Two cable drag chains meet at the moving beam of a scanning machine. Design one piece that supports the first and anchors both.

Datum: the middle of the beam's front face, at the height of the module mounted there. Sizes in mm.
- Beam: 8 thick, ends at x ±259, top edge at z 59. It can be tapped above the module.
- Module: top at z 22; its motor plate, left of x -254, reaches z 28.5.
- Cross chain: 21 wide, 14 high, centred 24 in front of the beam. Its underside runs at z 33, and its bend travels to x 224. Its fixed end has two M3 screws at x -203.5, 7.4 apart.
- Lift chain: comes down at x -290.5, 27 wide, its back 2 in front of the beam's face. Two M3 screws at z 54.5, 10 apart.
- A moving bracket passes 58 in front of the beam.

Chains and cables pull a few newtons. 40 a year.

The cross chain wants a floor with sides, and the lift chain wants an upright face beyond the beam's end. One folded sheet gives both: a trough whose rear flange runs on to the left.

The trough is 511 mm long and 42 mm deep from the beam, 16 mm short of the moving bracket. Its underside is at z = 31, so 2 mm sheet puts the chain at z = 33 and clears the module by 9 mm. An 11 mm front lip keeps the chain in.

The rear flange rises to the beam's top edge. It reaches x = -305, 46 mm past the beam, where the lift chain is screwed on. There it starts 5 mm above the trough's underside, clear of the bend. Being 2 mm thick, it also sets the lift chain's distance from the beam.

Four M4 screws hold it. The blank is laser-cut from 5052, which folds to a 2 mm inside radius, then brushed and powder coated. Exposed corners are rounded 3 mm.

The model, in CadQuery:

```python
"""Chain tray. The cross chain lies in it; its flange runs on to the left and carries the lift chain's moving end.

The model's z = 0 is the trough's underside, which is z = 31 in the brief; x and y start from the brief's datum.
The constants are places on the whole machine, where that datum lies at (0, 160, 683).
"""

import cadquery as cq

SIDES = (-1, 1)
CLEARANCE = {3: 3.4, 4: 4.5, 5: 5.5, 6: 6.6}
SHEET, BEND_R = 2, 2  # thickness and inside bend radius
CARRIAGE_TOP = 64
COLUMN_Y = 232
BEAM_Z = 683
BEAM_T = 8
BEAM_ABOVE = 59
BEAM_Y = COLUMN_Y - CARRIAGE_TOP - BEAM_T  # its front face
LIFT_CHAIN = (27, 14, 3, 13)
CROSS_CHAIN = (21, 14, 3, 13)
LIFT_CHAIN_X = -290.5
LIFT_CHAIN_SCREW = 5
TRAY_Z, TRAY_OUT, TRAY_LIP, TRAY_LEFT, TRAY_RIGHT = 714, 42, 725, -254, 257
TRAY_SCREWS, TRAY_SCREW_Z = (-244, 0, 220, 250), 736
CROSS_CHAIN_Y = 136
CROSS_CHAIN_START = -210
CROSS_CHAIN_SCREW = 3.7
LIFT_CHAIN_END = BEAM_Z + BEAM_ABOVE + 2 - LIFT_CHAIN[3]  # its first pivot clears the flange's top

# Hole places in the tray's own frame: x and z on the flange, x and y on the trough's floor
TRAY_HOLES = [(x, TRAY_SCREW_Z - TRAY_Z) for x in TRAY_SCREWS]
FLANGE_HOLES = [(LIFT_CHAIN_X + s * LIFT_CHAIN_SCREW, LIFT_CHAIN_END + LIFT_CHAIN[3] / 2 - TRAY_Z) for s in SIDES]
CROSS_CHAIN_HOLES = [(CROSS_CHAIN_START + CROSS_CHAIN[3] / 2, CROSS_CHAIN_Y + s * CROSS_CHAIN_SCREW - BEAM_Y) for s in SIDES]

top, lip, low, end = BEAM_Z + BEAM_ABOVE - TRAY_Z, TRAY_LIP - TRAY_Z, BEND_R + SHEET + 1, LIFT_CHAIN_X - LIFT_CHAIN[0] / 2 - 1

# The bent trough
tray = (
    cq.Workplane("YZ", origin=(TRAY_LEFT, 0, 0))
    .polyline([
        (-TRAY_OUT, lip), (-TRAY_OUT, 0), (0, 0), (0, top),
        (-SHEET, top), (-SHEET, SHEET), (SHEET - TRAY_OUT, SHEET), (SHEET - TRAY_OUT, lip),
    ])
    .close()
    .extrude(TRAY_RIGHT - TRAY_LEFT)
    .edges("|X").filter(lambda e: abs(e.Center().z - SHEET) < 0.01).fillet(BEND_R)
    .edges("|X").filter(lambda e: abs(e.Center().z) < 0.01).fillet(BEND_R + SHEET)
)

# The flange runs on to the left
flange = cq.Workplane("XY", origin=(end, -SHEET, low)).box(TRAY_LEFT - end, SHEET, top - low, centered=False)
tray = tray.union(flange)

# The sheet's free corners
tray = (
    tray.edges("|Y")
    .filter(lambda e: e.Center().z > lip - 1 or e.Center().x < TRAY_LEFT - 1)
    .fillet(3)
)

# Screw holes
flange_front = cq.Workplane("XZ", origin=(0, -SHEET, 0))
trough_floor = cq.Workplane("XY", origin=(0, 0, SHEET))
tray = (
    tray.copyWorkplane(flange_front).pushPoints(TRAY_HOLES).hole(CLEARANCE[4], SHEET)
    .copyWorkplane(trough_floor).pushPoints(CROSS_CHAIN_HOLES).hole(CLEARANCE[3], SHEET)
    .copyWorkplane(flange_front).pushPoints(FLANGE_HOLES).hole(CLEARANCE[3], SHEET)
)

result = tray
```
